This gear sits on the motor that turns a robot about its vertical axis. It drives a hardened wheel with 106 teeth of module 2, 20° pressure angle and 18 mm face. The centre distance is 144 mm.

Heights are from the motor shaft's free end. The shaft end is plain, ground to 24.04 mm over a length of 32 mm. The wheel's teeth lie at 0 to 18 mm. The housing leaves a round room of 90 mm diameter, from 4 mm below the shaft's end to 38 mm above it.

Torque is 9 Nm rated and 27 Nm at peak, in both directions, at up to 3,000 rpm. The gear runs in oil. One per robot, 400 a year.

The centre distance settles the teeth: 2 × 144 / 2 − 106 = 38. The tip diameter is 80 mm, which leaves 5 mm to the housing.

At peak, the teeth carry 27 / 0.038 = 710 N. Over the wheel's 18 mm face that bends them with about 710 / (18 × 2 × 0.38) = 52 MPa. The flanks run at 12 m/s and reverse constantly, so wear matters more than strength: the gear is 16MnCr5, hobbed, case-hardened and then ground on its flanks, since hardening can warp them by a few hundredths of a millimetre. Its face is 20 mm, so the wheel is covered even if it sits a little high.

The 24 mm bore is ground after hardening and pressed onto the shaft with 0.04 mm of oversize, so no keyway weakens either part. A 44 mm hub extends the grip over the full 32 mm. The teeth are ground 0.03 mm thin for play.

The part in build123d (millimetres):

```python
"""Pinion 1."""

import math
from collections import namedtuple
from build123d import *

Gear = namedtuple("Gear", "teeth face outer bore module shift", defaults=((), 1, 0))
EDGE = 0.5  # lead-in of seats and shaft ends
SLOT_PLAY = 1
BACKLASH = 0.015


def polar(radius, angle, about=(0, 0)):
    return about[0] + radius * math.cos(math.radians(angle)), about[1] + radius * math.sin(math.radians(angle))


def steps(start, *rows):
    """The steps of a turned piece, each given by its diameter (two for a cone) and its end."""
    return [(d, a, b) for (d, b), a in zip(rows, [start, *(end for _, end in rows)])]


def tip(teeth, module=1, shift=0):
    return module * (teeth + 2 + 2 * shift)


MODULE_1 = 2
PINION_1_TEETH = 38
MODULE = 1
PINION_1 = Gear(PINION_1_TEETH, 20, steps(0, (tip(PINION_1_TEETH, MODULE_1), 20), (44, 32)), steps(0, (24, 32)), MODULE_1)
WAYS = {"+X": (1, 0, 0), "-X": (-1, 0, 0), "+Y": (0, 1, 0), "-Y": (0, -1, 0), "+Z": (0, 0, 1), "-Z": (0, 0, -1)}


def point(side, level, spot=(0, 0)):
    """A spot on a side is (y, z), (x, z) or (x, y)."""
    k = "XYZ".index(side[1])
    return (*spot[:k], level, *spot[k:])


def facing(side, level=0, spot=(0, 0), spin=0):
    """The place whose z points to that side."""
    return Plane(point(side, level, spot), (0, 1, 0) if "X" in side else (1, 0, 0), WAYS[side]).location * Rot(0, 0, spin)


def row(link, side, level, spots):
    return [link * facing(side, level, spot) for spot in spots]


DOWN = (Align.CENTER, Align.CENTER, Align.MAX)
CUT = Mode.SUBTRACT


def outline(points, side="+Z", level=0, radius=0):
    """A closed outline on a side; a third number on a point is that corner's own radius."""
    spots, edges, ends = [Vector(point(side, level, p[:2])) for p in points], [], []
    for k, (spot, p) in enumerate(zip(spots, points)):
        r = p[2] if len(p) > 2 else radius
        back, on = (spots[k - 1] - spot).normalized(), (spots[(k + 1) % len(spots)] - spot).normalized()
        half = math.radians(back.get_angle(on)) / 2
        run = r / math.tan(half) if r else 0
        ends.append((spot + back * run, r and spot + (back + on).normalized() * (r / math.sin(half) - r), spot + on * run))
    for (start, middle, end), (following, _, _) in zip(ends, ends[1:] + ends[:1]):
        if isinstance(middle, Vector):
            edges.append(Edge.make_three_point_arc(start, middle, end))
        edges.append(Edge.make_line(end, following))
    return Face(Wire(edges))


def spun(profile, side="+Z", spot=(0, 0), mode=Mode.ADD):
    """A body of revolution through (radius, level) points."""
    place = facing(side, 0, spot)
    revolve(place * outline(profile, "+Y"), Axis(place.position, WAYS[side]), mode=mode)


def cutter(cut):
    """What one machined feature takes away, below z = 0. A negative `cored` leaves a spigot of that diameter."""
    with BuildPart() as room:
        if cut.kind == "face":
            Box(*cut.size, cut.depth, align=DOWN)
        elif cut.kind == "slot":
            along = Plane(facing(cut.side)).to_local_coords(Vector(point(cut.side, 0, cut.along)))
            with BuildSketch():
                SlotCenterToCenter(2 * SLOT_PLAY, cut.size, math.degrees(math.atan2(along.Y, along.X)))
            extrude(amount=-cut.depth)
        else:
            r, lead, inner = cut.size / 2, EDGE * (cut.kind == "seat"), max(-cut.cored / 2, 0)
            profile = [(inner, 0), *([(r + lead, 0)] if lead else []), (r, -lead), (r, -cut.depth)]
            if cut.kind == "tap":
                profile += [(r - cut.pitch / 2, -cut.depth), (r - cut.pitch / 2, -cut.depth - 3 * cut.pitch)]
            spun([*profile, (inner, profile[-1][1])])
    return room.solid()


def machine(cuts):
    """Takes a table of machined features off the piece, kind by kind."""
    for kinds in (("face", "pocket", "bore"), ("seat", "ream", "slot", "tap"), ("drill",)):
        rooms = [(cut, cutter(cut)) for cut in cuts if cut.kind in kinds]
        if rooms:
            add([place * room for cut, room in rooms for place in row(Rot(0, 0, cut.turn), cut.side, cut.level, cut.spots)], mode=CUT)


def contour(rows, inside=False):
    """The (radius, z) points along turned steps, with a chamfer on each edge that stands out."""
    way, points = -1 if inside else 1, []
    radii = [(d[0] / 2, d[1] / 2) if isinstance(d, tuple) else (d / 2, d / 2) for d, _, _ in rows]
    for k, ((first, last), (_, start, end)) in enumerate(zip(radii, rows)):
        rise = way * (first - radii[k - 1][1]) if k else 9
        fall = way * (last - radii[k + 1][0]) if k + 1 < len(rows) else 9
        a, b = (EDGE * (step > EDGE + 0.4 and first == last) for step in (rise, fall))
        points += [(first - way * a, start), (first, start + a), (last, end - b), (last - way * b, end)]
    return [p for p, before in zip(points, [None, *points]) if p != before]


def bore_contour(outer, bore):
    """A blind bore has no chamfer at its floor."""
    points = contour(bore, True)
    if bore[0][1] > outer[0][1]:
        points[:2] = [(bore[0][0] / 2, bore[0][1])]
    if bore[-1][2] < outer[-1][2]:
        points[-2:] = [(bore[-1][0] / 2, bore[-1][2])]
    return points


def turned(outer, *bores):
    """Revolves stepped diameters about z."""
    spun([(0, outer[0][1]), *contour(outer), (0, outer[-1][2])])
    for bore in filter(None, bores):
        spun([(0, bore[0][1]), *bore_contour(outer, bore), (0, bore[-1][2])], mode=CUT)


def flank(module, teeth, shift=0, backlash=BACKLASH):
    """(radius, half the tooth's angle) from the root to the tip of a 20 degree involute."""
    pitch, pressure = module * teeth / 2, math.radians(20)
    base, root, top = pitch * math.cos(pressure), pitch + module * (shift - 1.25), pitch + module * (shift + 1)
    involute = lambda r: math.tan(math.acos(min(base / r, 1))) - math.acos(min(base / r, 1))
    half = (math.pi / 2 + 2 * shift * math.tan(pressure) - backlash) / teeth + involute(pitch)
    low = max(base, root)
    return [(r, math.degrees(half - involute(r))) for r in ([root] if base > root + 0.05 else []) + [low, (low + top) / 2, top]]


def hobbed(teeth, start, end, module=MODULE, shift=0):
    """Cuts the gaps of a spur gear; a tooth points along x."""
    side = [(r, 180 / teeth - a) for r, a in flank(module, teeth, shift)]
    left, right = ([polar(r, way * a) for r, a in side] for way in (1, -1))
    with BuildSketch() as gap:
        with BuildLine():
            for points in (left, right):
                ThreePointArc(*points[-3:])
            Polyline(*left[-3::-1], *right[:-2])
            Polyline(left[-1], polar(side[-1][0] + module, side[-1][1]), polar(side[-1][0] + module, -side[-1][1]), right[-1])
        make_face()
    extrude([Pos(0, 0, start) * Rot(0, 0, (k + 0.5) * 360 / teeth) * gap.face() for k in range(teeth)], end - start, dir=(0, 0, 1), mode=CUT)


gear = PINION_1
cuts = ()

with BuildPart() as piece:
    turned(gear.outer, gear.bore)
    _, start, end = max(gear.outer)
    hobbed(gear.teeth, max(start, end - gear.face), end, gear.module, gear.shift)
    machine(cuts)

result = piece.part
```
